- A delivery robot's battery, 130 wide (x), 180 long (y) and 88 mm high, 3.8 kg, stands in the middle of the steel base plate. This part keeps it from sliding sideways and guides the cables beside it.
- Datum: battery centre, on the plate's top.
- The battery is lifted straight up for exchange. A separate strap over it holds it down and lengthwise.
- The strap's four M4 screws, at x = ±11, y = ±104, pass through this part into the plate.
- Motor cables rise through openings in the plate whose sharp inner edges lie at x = ±64, from y = −40 to 30. They must not rub there.
- Each side needs places for three 16 × 16 mm stick-on cable ties: at y = −20, 40 high, and at y = ±60, 70 high. Other cables turn round the battery's ends.
- Side load in a stop or turn at 2 m/s²: 8 N. Yearly need: 3,000.

Two side walls and a floor do the whole job, so this is a U of 1.5 mm galvanised sheet with two bends. The 8 N load does not set the thickness.

The walls stand 133 mm apart inside, which leaves the battery 1.5 mm each side to slide up and out. They are 82 mm high, enough for the upper cable ties. There are no end walls, as the strap holds the battery lengthwise.

Outside, the tray is 136 mm wide. Its floor reaches past the plate's cut edges at x = ±64 and then turns up in a round bend of 3 mm, so the motor cables lie against a smooth curve.

The floor is 224 mm long and takes the strap's screws in four 4.5 mm holes. At that length the walls' upper corners would stand in the way of the cables at the battery's ends. They are cut off 40 mm long and 70 mm high, and the tips are rounded to 6 mm.

The model, in build123d:

```python
"""Battery tray."""

from build123d import *

CLEAR = {3: 3.4, 4: 4.5, 5: 5.5, 6: 6.6, 8: 9}  # ISO 273 clearance holes
BATTERY = (130, 180, 88)
TRAY_T = 1.5
TRAY_L = 224
TRAY_LIP = 82
STRAP_HOLES = (22, 208)
TRAY_CORNER = (40, 70)  # the walls' corners are cut off so long and so high, clear of the cables that turn round the pack


def bent(points, t, plane=Plane.YZ):
    """The section of a bent sheet. The points are the corners of one face, the metal lies to their left, and the inside radius is t."""
    near = [Vector(p) for p in points]
    normals = [(b - a).normalized().rotate(Axis.Z, 90) for a, b in zip(near, near[1:])]
    far = [p + (m + n) * t / (1 + m.dot(n)) for p, m, n in zip(near, normals[:1] + normals, normals + normals[-1:])]
    with BuildSketch(plane) as section:
        Polygon(*near, *far[::-1], align=None)
        for p, q, m, n in zip(near[1:], far[1:], normals, normals[1:]):
            inside, outside = (q, p) if m.cross(n).Z > 0 else (p, q)
            fillet(section.vertices().sort_by_distance(inside)[0], t)
            fillet(section.vertices().sort_by_distance(outside)[0], 2 * t)
    return section.sketch


half = BATTERY[0] / 2 + 2 * TRAY_T
with BuildPart() as tray:
    extrude(bent([(-half, TRAY_LIP), (-half, 0), (half, 0), (half, TRAY_LIP)], TRAY_T, Plane.XZ), amount=TRAY_L / 2, both=True)
    for top in tray.faces().group_by(Axis.Z)[-1]:
        chamfer(top.edges().filter_by(Axis.X), *TRAY_CORNER, reference=top)
    fillet(tray.edges().filter_by(Axis.X).group_by(Axis.Z)[-1], 6)
    with GridLocations(*STRAP_HOLES, 2, 2):
        Hole(CLEAR[4] / 2)

result = tray.part
```
